Design the plate that lies between a pump motor and the sheet-metal box of its inverter. It sets their distance and slows the heat that passes from motor to electronics.

All positions are from the centre of the motor's terminal opening.

- Motor side: a flat aluminium face, 82 mm along the motor and 86 mm high, with a 58 mm square opening. Four M5 threads lie on a 70 mm square.
- Box side: a flat steel wall, parallel to that face and 5 mm from it, with screw holes on the same square.
- The motor's leads pass through the centre. Their rubber grommet has a lip 28 mm across, which stands 2 mm out of the box wall towards the motor.
- Four M5 screws clamp the plate and carry the box; allow 30 N.
- A thermal switch stops the motor when its winding reaches 130 °C.

Quantity: 3,000 a year.

This is a flat plate under clamping load, with heat on one side. I choose phenolic laminate because it conducts poorly and keeps its thickness under warm screws, where many thermoplastics would creep. It is routed from 5 mm sheet, with dust extraction, so it needs no mould. A laser would char the edges and give off toxic fumes.

The motor's face touches it on about 3,600 mm². At 0.25 W/mK that passes 0.25 × 0.0036 / 0.005 = 0.18 W per kelvin. The steel screws carry more than this, but a metal plate would join the two faces over their whole area.

The plate measures 89 × 96 mm, a little more than the motor's face. That leaves 6.8 mm of laminate beside the 5.5 mm screw holes; cut flush with the face, it would be 3.3 mm, and laminate splits at thin edges.

The middle hole is 40 mm across. It clears the grommet's lip by 6 mm all round, so the rubber is not pinched and the box wall lies flat.

The part in build123d (millimetres):

```python
"""Terminal spacer."""

from build123d import *

CUT = Mode.SUBTRACT


def square(pitch, u=0, v=0):
    return [(u + i * pitch / 2, v + j * pitch / 2) for i, j in ((-1, -1), (1, -1), (1, 1), (-1, 1))]


TERMINAL_W = 82
TERMINAL_H = 86
TERMINAL_PITCH = 70
SPACER_T = 5
LEAD_HOLE = 24

with BuildPart() as part:
    with BuildSketch():
        RectangleRounded(TERMINAL_W + 7, TERMINAL_H + 10, 2)
        Circle(LEAD_HOLE / 2 + 8, mode=CUT)
        with Locations(*square(TERMINAL_PITCH)):
            Circle(2.75, mode=CUT)
    extrude(amount=SPACER_T)

result = part.part
```
